A flat mica heater, 112 x 68 x 3 mm, must be held tight against the underside of an aluminium pan, because any part of it that loses contact overheats. Design the piece that presses it.

From the heater's centre: four M4 screws go up into the pan at (±32, ±22), through holes in the heater. The heater has a 38 x 24 mm window in the middle, where a thermal cut-out touches the pan; its flange is 32 mm long and 19.4 mm across. The heater's ceramic terminal block, 10 x 12 mm, hangs down at (46, 0).

The heater runs at up to 170 °C. The cut-out's live tabs lie 13 mm below the pan. Quantity: 2,000 a year.

Pressure is wanted over the whole heater, so the clamp copies its outline: 112 x 68 mm with the same 38 x 24 mm window. The cut-out's flange keeps 3 mm at each end and 2.3 mm at the sides.

I use 2 mm DC01 steel, which takes 170 °C easily and stays 8 mm above the cut-out's tabs. It is laser cut, tumbled to take off the burrs that would cut into mica, and zinc plated.

The screw holes are 4.5 mm. Between holes 64 mm apart, the aluminium pan outgrows the steel by about 0.09 mm when hot, well within the 0.25 mm a side.

A second window of 12 x 14 mm passes the terminal block with 1 mm all round. It leaves a 4 mm web to the end of the plate, so the heater's edge is still pressed there.

The model, in FreeCAD:

```python
"""Heater clamp. Presses the whole heater against the pan's underside"""

import FreeCAD as App
import Part
from FreeCAD import Vector

CLEAR = {3: 3.4, 4: 4.5}
HEATER_L = 112
HEATER_W = 68
HEATER_R = 3
HEATER_WINDOW = (38, 24, 3)
LEAD_X = 46
CLAMP_T, CLAMP_WINDOW = 2, (12, 14, 1)
CLAMP_SCREWS = [(x, y) for x in (-32, 32) for y in (-22, 22)]


def rounded_plate(length, width, radius, x=0):
    """Plate of the clamp's thickness with rounded corners, centred on (x, 0)"""
    box = Part.makeBox(length, width, CLAMP_T, Vector(x - length / 2, -width / 2, 0))
    corners = [e for e in box.Edges if e.BoundBox.ZLength > CLAMP_T / 2]
    return box.makeFillet(radius, corners)


clamp = rounded_plate(HEATER_L, HEATER_W, HEATER_R)
openings = [rounded_plate(*HEATER_WINDOW), rounded_plate(*CLAMP_WINDOW, x=LEAD_X)]
for x, y in CLAMP_SCREWS:
    openings.append(Part.makeCylinder(CLEAR[4] / 2, CLAMP_T, Vector(x, y, 0)))
clamp = clamp.cut(openings)

result = clamp
Part.show(result)
```
